A 7 g lithium pouch cell in a small cat toy must stay put when the toy is batted about, without anything hard pressing on its foil. Its flat underside measures 17 x 10 mm inside the rounded edges. It lies 0.5 mm above a flat ABS bed of 16 x 9.4 mm. Walls round the cell stop it from sliding far, but nothing holds it down from above, where it needs room to swell. Assemblers place this part by hand, 100,000 times a year.

With nothing above the cell, it has to be held from below, and by something soft. Double-sided EVA foam tape does both and needs no curing time, unlike a liquid glue. At 0.5 mm thick it fills the gap between bed and cell.

The pad is 15 x 9 mm. That leaves 0.5 mm of bed at each end and 0.2 mm at each side, so a pad laid slightly off still sits mostly on the flat. It also stays inside the flat of the cell and does not peel at the rounded edges. The cell weighs only 0.07 N, but knocks load the tape far more. A toy batted at 2 m/s that stops within 1 mm slows at 2,000 m/s², and its 7 g cell then pulls with 14 N. Over 135 mm² of adhesive that is 0.1 MPa, where foam tape holds roughly 0.3 MPa in a short pull.

A steel-rule die blanks it from strip. The corners have a 1 mm radius, which leaves no sharp tip to lift when the liner is pulled off.

CAD program (CadQuery, mm):

```python
"""Foam pad."""

import cadquery as cq

PAD_W, PAD_L, PAD_T, PAD_R = 9, 15, 0.5, 1  # double-sided foam tape that holds the cell on a flat bed

result = cq.Workplane("XY").rect(PAD_L, PAD_W).extrude(PAD_T).edges("|Z").fillet(PAD_R)
```
